- Links a robot thumb's second segment back to its swinging yoke, so that both joints bend together. One on each side of the thumb; 2,000 a year.
- Pins: a 2 mm hardened pin in the yoke, and a 2.97 mm hardened axle in the second segment, 54.87 mm apart.
- Room: a gap from 5.4 to 6.6 mm off the thumb's middle plane, between the drive and a side plate.
- Two bearing collars, 6 mm across, stand in the same gap. The line between the pins passes at least 8.7 mm from the first collar's axis and 6.3 mm from the second's; the axle is 7.2 mm from the second's.
- A bridge that joins the two side plates crosses the gap too. The line between the pins passes at least 1.8 mm from it, nearest when the thumb is fully bent.
- Load: 162 N of tension across the pair when the thumb presses with 15 N.
- Play at the pins shows at the thumb's tip. Greased, indoors.

The gap is 1.2 mm, so the link is 1 mm thick, with 0.1 mm on each side. A flat part that thin is laser-cut from sheet; the two holes are then reamed, because their play shows at the tip.

I use 301 spring steel for its hardness at the pins. Each link carries 81 N. At the smaller eye, 4.4 mm across with a 2.03 mm hole, that is 81 / 2.37 = 34 MPa, and the 2 mm pin bears with about 40 MPa. Wear rules here, not strength.

The strip is 2.6 mm wide and straight. Its edge stays 2 mm from the nearer collar and 1.8 - 1.3 = 0.5 mm from the bridge, so it needs no bend. Both eyes have 1.2 mm of nominal wall round their pins, and 3 mm radii blend them into the strip. The larger eye, 2.7 mm in radius, still passes the collar with more than 1.4 mm to spare.

The model, in FreeCAD:

```python
"""Long coupler. The origin is on the yoke pin's axis, halfway through the sheet and 6 mm off the thumb's middle plane; X runs to the axle."""

import FreeCAD as App
import Part
from FreeCAD import Vector
from math import acos, degrees

PLAY = 0.03
AXLE_D = 3
DOWEL_D = 2
COUPLER_W = 2.6
BASE_JOINT, BASE_OPEN, BASE_L = Vector(11.3, 59.9, 0), 38, 56
MIDDLE_OPEN = -11
LONG_HEAD = Vector(-2.8, -6.6, 0)
LONG_FOOT = Vector(5, 66.8, 0)
LONG_COUPLER_T = 1
Z = Vector(0, 0, 1)


def turned(p, angle):
    return App.Rotation(Z, angle).multVec(p)


LONG_COUPLER_L = (Vector(BASE_L, 0, 0) + turned(LONG_HEAD, MIDDLE_OPEN) - turned(LONG_FOOT - BASE_JOINT, -BASE_OPEN)).Length


def outline(*discs):
    """The face inside a belt that runs anticlockwise round discs (x, y, r); a negative r is a hollow."""
    runs = []
    for (x0, y0, r0), (x1, y1, r1) in zip(discs, discs[1:] + discs[:1]):
        a, b = Vector(x0, y0, 0), Vector(x1, y1, 0)
        out = turned(b - a, -degrees(acos((r0 - r1) / (b - a).Length))).normalize()
        runs.append((a + out * r0, b + out * r1))
    edges = []
    for (p, q), (following, _), (x, y, r) in zip(runs, runs[1:] + runs[:1], discs[1:] + discs[:1]):
        edges.append(Part.LineSegment(p, q).toShape())
        if (following - q).Length > 1e-6:
            # the arc's middle lies square to its chord, seen from the disc's centre
            middle = Vector(x, y, 0) + (following - q).cross(Z).normalize() * r
            edges.append(Part.Arc(q, middle, following).toShape())
    return Part.Face(Part.Wire(edges))


def bore(d, x):
    """A hole right through, along Z."""
    return Part.makeCylinder(d / 2, 300, Vector(x, 0, -150))


length = LONG_COUPLER_L
thickness = LONG_COUPLER_T
holes = (DOWEL_D, AXLE_D)
bow = 0
lug = ()

first, second = ((x, 0, d / 2 + 1.2) for x, d in zip((0, length), holes))
half, blend = COUPLER_W / 2, 3
low = [(5, bow - half - blend, -blend), *(lug or [(length - 5, -half - blend, -blend)])]
high = [(length - 5, half + blend + bow / 2, -blend), (5, bow + half + blend, -blend)]
part = outline(first, *low, second, *high).extrude(Vector(0, 0, thickness))
part.translate(Vector(0, 0, -thickness / 2))
for x, d in zip((0, length), holes):
    part = part.cut(bore(d + PLAY * (d == DOWEL_D), x))

result = part
Part.show(result)
```
